Two small wheels behind the rear axle keep a powered wheelchair from tipping over backwards, and this part hangs one of them from the frame. Measured from the small wheel's axis, the frame's rail, a 30 mm square steel tube with 2 mm walls, has its underside 28 mm above and its end 3 mm behind; a plastic cover ends 27 mm ahead. The wheel is 50 mm in diameter and 20 mm wide, runs outboard of the rail, and turns on a bought shoulder screw with a shoulder of 8 × 20 mm and an M6 thread 11 mm long. If the loaded chair comes down on both wheels, each takes up to 850 N upward. It lives in road splash, and 4,000 are needed a year.

The bracket must reach down from the rail and hold a thread. A flat S355 plate does both: it is laser-cut, welded to the rail's outer face and coated with the frame.

It is 10 mm thick, which gives the M6 thread 1.2 diameters of grip past the undercut at the screw's shoulder. The load acts at the wheel's middle, 15 mm from the plate's middle: 850 × 15 = 12.8 N m. Beside the hole 16 mm of width is left, so the stress is 12,800 / (16 × 10² / 6) = 48 MPa, far below the steel's 355.

The nose has a radius of 11 mm round the hole. From there the plate widens forward and up, and covers 25 mm of the rail's height. Its upper edge stays 5 mm below the rail's top, which leaves a ledge for the weld. Its front edge stays 4 mm behind the plastic cover. The thread is finished in a jig after welding, so that heat cannot shift it.

The part in OpenSCAD (millimetres):

```openscad
// Anti-tip bracket, lying flat: from the small wheel's axis x runs rearward and y up; z runs through the plate.
//
// The constants place the rail's middle, the wheel's axis and the cover on the chair: heights from the ground, lengths rearward from the front axle.

$fn = 96;

THICK_PLATE = 10;
RAIL_Z = 125;
ANTI_TIP = [853, 82];
HOOD_Y = [640, 826];

// The face that a belt round circles [x, y, radius] encloses.
module belt(circles) {
    hull()
        for (c = circles)
            translate([c[0], c[1]])
                circle(r = c[2]);
}

// A flat piece with round holes [x, y, diameter].
module plate(t, holes = []) {
    linear_extrude(height = t)
        difference() {
            children();
            for (h = holes)
                translate([h[0], h[1]])
                    circle(d = h[2]);
        }
}

y = HOOD_Y[1] + 4 - ANTI_TIP[0];
z = RAIL_Z - ANTI_TIP[1];

plate(THICK_PLATE, [[0, 0, 6]])
    belt([[0, 0, 11], [-3, z + 7, 3], [y + 3, z + 7, 3], [y + 3, z - 14, 3]]);
```
